- Function: piston of a very small double-acting hydraulic cylinder that opens and shuts a bucket.
- Barrel: reamed brass, 7 mm bore, 35.5 mm between its end faces. At least 28 mm of stroke is needed.
- Oil enters at the base through a 3 mm port in the barrel wall, centred 1.2 mm from the end face.
- Rod: stainless, 3 mm, ending in an M2.5 stud 6 mm long.
- Seal: a nitrile O-ring, 5 mm inside, 1 mm cord.
- Pressure: 2 MPa in work, 3 MPa at peak, from either side; 115 N at most.
- Mineral oil, no side load to speak of.
- Annual need: 400.

Thirty-five and a half millimetres less the stroke leaves up to 7.5 mm for the piston. I make it 6.8 mm, which gives 28.7 mm of stroke and covers the whole 6 mm stud.

It is turned from free-cutting brass C360 to 6.96 mm, which leaves 0.04 mm of play in the bore. The O-ring sits in the middle, in a groove 1.5 mm wide with a 5.3 mm root. The 1 mm cord has 0.85 mm of room, so it is squeezed by about a sixth and seals in both directions.

An M2.5 thread runs right through and leaves 1.4 mm of metal under the groove. Oil could creep along this thread from one side of the piston to the other, so the stud must be screwed in with a sealing threadlocker that withstands oil. Both ends have 1 mm chamfers. At the base the piston stops over the port, and the chamfer leaves a ring-shaped gap through which oil can get behind it and start it moving. With both ends alike, it can't be fitted the wrong way round.

CAD program (build123d, mm):

```python
"""Jaw piston."""

import math
from collections import namedtuple
from build123d import *

RUN = 0.04
Ram = namedtuple("Ram", "bore tube collar rod shut stroke foot end eye screws")
RAMS = {"Lift": Ram(13, 16, 19, 6, 108.7, 67.3, 9, 91.3, 14.5, 8), "Tilt": Ram(13, 16, 19, 6, 74.6, 33.8, 9, 57.8, 13, 8),
        "Ripper": Ram(10, 14, 16, 5, 81, 13, 8, 51.5, 11, 6), "Jaw": Ram(7, 9, 9, 3, 65.5, 28.7, 7, 45, 8.5, 0)}
CAP_SPIGOT = 2.5
GLAND_SPIGOT = 5
ROD_THREAD = {6: 4, 5: 4, 3: 2.5}


def outline(*corners):
    """A face through (u, v) corners; (u, v, r) is a rounded corner."""
    turns = []
    for a, b, c in zip(corners[-1:] + corners[:-1], corners, corners[1:] + corners[:1]):
        p = Vector(*b[:2])
        if len(b) == 2:
            turns.append((p, None, p))
            continue
        back, on = (Vector(*a[:2]) - p).normalized(), (Vector(*c[:2]) - p).normalized()
        half = math.acos(back.dot(on)) / 2
        leg = b[2] / math.tan(half)
        turns.append((p + back * leg, p + (back + on).normalized() * (b[2] / math.sin(half) - b[2]), p + on * leg))
    return joined(turns)


def joined(turns):
    edges = []
    for (first, middle, last), following in zip(turns, turns[1:] + turns[:1]):
        if middle is not None:
            edges.append(Edge.make_three_point_arc(first, middle, last))
        if (following[0] - last).length > 1e-6:
            edges.append(Edge.make_line(last, following[0]))
    return Face(Wire(edges))


def turned(*profile, mode=Mode.ADD):
    """Revolves (radius, z) corners about z."""
    return revolve(Plane.XZ * outline(*profile), Axis.Z, mode=mode)


def ram_inside(ram):
    """Where the piston's travel begins and ends, and the piston's length."""
    floor, ceiling = ram.foot + CAP_SPIGOT, ram.end - GLAND_SPIGOT * bool(ram.screws)
    return floor, ceiling, round(ceiling - floor - ram.stroke, 2)


def seal_cord(ram):
    return 1.5 if ram.bore > 8 else 1


def seal_groove(r, z, cord, play=RUN):
    """Corners of an outside O-ring groove that squeezes the cord by a sixth, going up."""
    half, root = (1.075, r - 1.25) if cord == 1.5 else (0.75, r - 0.85)
    return (r - play / 2, z - half), (root, z - half), (root, z + half), (r - play / 2, z + half)


ram = RAMS["Jaw"]

r, length, core = ram.bore / 2 - RUN / 2, ram_inside(ram)[2], ROD_THREAD[ram.rod] / 2
with BuildPart() as plug:
    turned((core, 0), (r - 1, 0), (r, 1), *seal_groove(ram.bore / 2, length / 2, seal_cord(ram)), (r, length - 1), (r - 1, length), (core, length))

result = plug.part
```
